This is the inner wall of a refrigerator's fresh-food compartment, 300,000 a year; measure x from the cabinet's middle, y back from its front and z from the floor. Its edge lies behind a 1.7 mm steel frame open from x = -270 to 270 and z = 79 to 1,208, and its walls leave 35 mm for foam to steel at x = ±299.5 and y = 514, and 30 mm to a compressor bay behind y = 354 and below z = 245. It carries four movable glass shelves (492 x 320 mm, 200 N each), the lowest at z = 360, and below them a drawer 243 mm high whose floor has a middle part 253 mm wide, hanging 19 mm lower; the right wall takes 4.2 mm screws at y = 131 and 239, z = 1,057 and 1,143, a 9 mm cable at y = 103, z = 1,100 and a 7.9 mm tube 20 mm above it, and a 12 mm drain leaves at x = 0, y = 459.

The shape is a deep box with a step, so I vacuum form it in HIPS and drill it afterwards. Walls have 1 degree of draft, and the corners that run from front to back a 36 mm radius, so that the sheet isn't drawn too thin. The wall is 2.3 mm, the thinnest that our former draws at this size.

The mouth is 524 mm wide, which leaves 35 mm of foam at the sides. A flange of 562 x 1,148 mm laps the steel frame by 9 to 11 mm. The step stands at y = 319 and z = 282, about 34 mm from the bay.

Six pairs of ribs, from z = 360 to 960, give the four shelves a choice of heights. They run front to back, along the pull, so they make no undercut. Their rounded edges leave only about 3 mm of flat bearing under each side of the glass, which is the weak point. Two floor runners, 260 mm apart and at z = 112 at their front, carry the drawer and guide its lower middle.

The part in CadQuery (millimetres):

```python
"""Fresh-food liner. Its origin is the middle of the mouth, at the cabinet's x = 0, y = 1.7, z = 644.
Seen from the cabinet's front, x points left, y up and z to the back."""

import math
import cadquery as cq

DRAFT = 1
WIDTH = 600
DEPTH = 515
HEM_T = 1.7
BAY_Y = 355
BAY_Z = 245
TAP_CLEAR = 4.5
FRESH_W, FRESH_H, FRESH_Z, FRESH_DEPTH = 524, 1116, 644, 472
FRESH_WALL = 2.3  # the thinnest wall that the former draws at this size
LINER_R, LINER_EDGE, STEP_R, RIB_R, ROOT_R, MOUTH_R, LINER_W, LINER_LIP = 36, 20, 12, 13, 8, 8, 562, 16
STEP_Y, STEP_Z, FRESH_BACK, SLOPE = BAY_Y - 38, BAY_Z + 37, HEM_T + FRESH_DEPTH, math.tan(math.radians(DRAFT))
RIB_SECTION, RIB_FRONT = [(229, 0), (229, -22), (300, -93), (300, 0)], 132
RIB_Z = (360, 560, 660, 760, 860, 960)
RUNNER_X, RUNNER_Z, RUNNER_FRONT = 130, 112, 70  # two runners on the floor carry and guide the crisper
RUNNER_SECTION = [(RUNNER_X, 0), (RUNNER_X, -55), (RUNNER_X + 70, -55), (RUNNER_X + 45, 0)]
GUTTER = (420, 30, 24)
DRAIN_D = 12
DRAIN_Y = FRESH_BACK - GUTTER[1] / 2
BOX_Y, BOX_Z, HOUSING, LENS, BOX_WALL, EAR = 66, 1100, (130, 70, 50, 8, 5), (86, 70, 50, 8, 5), 2, 43
WIRES_X = -28
HARNESS_D = 9
SENSOR_Z = BOX_Z + 20
WALL = cq.Location(
    (FRESH_W / 2 - (BOX_Y - HEM_T) * SLOPE, BOX_Y, BOX_Z), (0, 0, 1), DRAFT
) * cq.Location(cq.Plane((0, 0, 0), (0, 1, 0), (-1, 0, 0)))
HOUSING_AT = WALL * cq.Location((HOUSING[0] / 2, 0, 0))
LENS_AT = WALL * cq.Location((HOUSING[0] + LENS[0] / 2, 0, 0))
BOX_SCREWS = [
    place * cq.Location((0, side * EAR, BOX_WALL)) for place in (HOUSING_AT, LENS_AT) for side in (1, -1)
]
SENSOR_AT = HOUSING_AT * cq.Location((WIRES_X, BOX_Z - SENSOR_Z, 0))
LINER_HOLES = [
    *[(place, TAP_CLEAR) for place in BOX_SCREWS],
    (HOUSING_AT * cq.Location((WIRES_X, 0, 0)), HARNESS_D),
    (SENSOR_AT, 8.3),
    (cq.Location((0, DRAIN_Y, STEP_Z - 3)), DRAIN_D + 0.1),
]
LINER_AT = cq.Location(cq.Plane((0, HEM_T, FRESH_Z), (-1, 0, 0), (0, 1, 0)))  # z towards the back


def tub(a, b, depth, corner, edge, grow=0):
    """Drafted block that stands on z = 0, with round corners and a round far edge."""
    section = cq.Sketch().rect(a + 2 * grow, b + 2 * grow).vertices().fillet(corner + grow)
    return (
        cq.Workplane()
        .placeSketch(section)
        .extrude(depth + grow, taper=DRAFT)
        .faces(">Z")
        .edges()
        .fillet(edge + grow)
    )


def hump(points, front, radius, inset):
    """A rib or step that comes forward out of a liner's back wall, and tapers to this section at its front."""
    grow = DEPTH * SLOPE - inset
    outline = cq.Workplane().polyline(points).close().offset2D(grow, "intersection").val()
    section = cq.Sketch().face(outline).vertices().fillet(radius + 1 + grow)
    return (
        cq.Workplane()
        .placeSketch(section)
        .extrude(DEPTH - inset, taper=DRAFT)
        .faces(">Z")
        .edges()
        .fillet(radius - inset)
        .rotate((0, 0, 0), (0, 1, 0), 180)
        .translate((0, 0, front + DEPTH))
    )


def carve(body, tools, radius):
    """Cut the tools out of the body, and round the edges where their faces meet the body's."""
    skins = [cq.Compound.makeCompound(piece.faces().vals()) for piece in (body, tools)]

    def on_both(edge):
        middle = cq.Vertex.makeVertex(*edge.positionAt(0.5).toTuple())
        return all(middle.distance(skin) < 0.01 for skin in skins)

    return body.cut(tools).edges().filter(on_both).fillet(radius)


def liner_form(grow):
    """The compartment along z, grown by its liner's wall, on the plate that forms the flange."""
    body = tub(FRESH_W, FRESH_H, FRESH_DEPTH, LINER_R, LINER_EDGE, grow)

    # the step over the compressor bay, the shelves' ribs and the crisper's runners
    step_section = [(WIDTH, -STEP_Z), (WIDTH, 0), (-WIDTH, 0), (-WIDTH, -STEP_Z)]
    step = hump(step_section, STEP_Y, LINER_EDGE, grow).translate((0, STEP_Z - FRESH_Z, 0))
    body = carve(body, step, STEP_R + grow)

    rib = hump(RIB_SECTION, RIB_FRONT, RIB_R, grow).val()
    runner = hump(RUNNER_SECTION, RUNNER_FRONT, RIB_R, grow).val()
    side = [rib.moved(cq.Location((0, z - FRESH_Z, 0))) for z in RIB_Z]
    side.append(runner.moved(cq.Location((0, RUNNER_Z - FRESH_Z, 0))))
    both_sides = cq.Workplane().newObject(side + [one.mirror("YZ") for one in side])
    body = carve(body, both_sides, ROOT_R + grow)

    plate = cq.Workplane(origin=(0, 0, grow - 5)).box(LINER_W, FRESH_H + 2 * LINER_LIP, 10)
    x, y = LINER_W / 2 - 1, FRESH_H / 2 + LINER_LIP - 1  # just inside the plate's rim
    mouth = cq.selectors.BoxSelector((-x, -y, grow - 1), (x, y, grow + 1), boundingbox=True)
    return body.union(plate).edges(mouth).fillet(MOUTH_R - grow)


result = liner_form(FRESH_WALL).cut(liner_form(0))
for place, d in LINER_HOLES:
    drill = cq.Workplane().circle(d / 2).extrude(12, both=True).val()
    result = result.cut(cq.Workplane(obj=drill.moved(LINER_AT.inverse * place)))
```
